In a height-adjustable bench, each end of the seat is raised by a swinging link. We need the piece that holds the link's lower pivot off a flat, upright 3 mm steel plate (S355), to which it is fixed for good. Distances are from the plate's face.

- Pivot: a level 8 mm pin, 21 mm out. It is 40 mm long under its head, and its 2 mm split-pin hole is 36.5 mm from the head.
- Link: a fork of two strips, 28 mm over the outside. Its ends are rounded to 12.5 mm about the pin, and it swings from 20 to 56 degrees above level, away from the plate.
- Load: 1,500 N straight down on the pin.
- Nothing may hang more than 13 mm below the pin's axis.
- Indoors, 40,000 a year.

A pin held on both sides of the fork isn't bent like a cantilever, so the piece is a U with its web on the plate and an ear outside each strip. The ears stand 28.8 mm apart, which gives the link 0.4 mm a side. Over the outside they measure 34.8 mm, just inside the split pin.

It is 3 mm S355, bent at 6 mm inside radius. The bends end 9 mm from the plate and the link's end comes to 8.5 mm, where the curve has hardly begun, so the link doesn't rub.

Each ear is 24 mm high. With 750 N at 21 mm, it bends at 55 MPa. The pin hole is 8.2 mm, at mid-height, so the piece has no wrong way up, and the tips are rounded to 10 mm.

It is pierced, bent and parted in a progressive die. The outside of the two bends forms a groove against the plate, which takes a MIG weld along each side.

The model, in CadQuery:

```python
"""Lower clevis."""

import cadquery as cq

NUT_L = 21.6
PIVOT_D = 8
SIDE_PLAY = 0.4
PIN_HOLE = PIVOT_D + 0.2
SHEET, BEND_R = 3, 6
CLEVIS_REACH = 24
CLEVIS_R = 10
LOWER_CLEVIS_H = 24
LINK_Y = (NUT_L + SIDE_PLAY) / 2  # inner face of a link strip
LAYER = SHEET + SIDE_PLAY  # from a strip's inner face to that of the ear beside it

LOWER_CLEVIS = (LOWER_CLEVIS_H, LINK_Y + LAYER, 0, PIN_HOLE)
EAR_HOLE = CLEVIS_REACH - SHEET
EAR_TIP = EAR_HOLE + CLEVIS_R + 1


def clevis(height, inner, drop, diameter):
    """A U that stands on the plate's face, z = 0, with x up and z away from the plate."""
    outer = inner + SHEET
    gap = (
        cq.Workplane("XY", origin=(0, 0, SHEET))
        .box(height, 2 * inner, EAR_TIP - SHEET, centered=(True, True, False))
        .edges("|X and <Z")
        .fillet(BEND_R)
    )
    pin = (
        cq.Workplane("XZ")
        .center(-drop, EAR_HOLE)
        .circle(diameter / 2)
        .extrude(outer + 1, both=True)
    )
    return (
        cq.Workplane("XY")
        .box(height, 2 * outer, EAR_TIP, centered=(True, True, False))
        .edges("|X and <Z")
        .fillet(BEND_R + SHEET)
        .cut(gap)
        .edges("|Y and >Z")
        .fillet(CLEVIS_R)
        .cut(pin)
    )


result = clevis(*LOWER_CLEVIS)
```
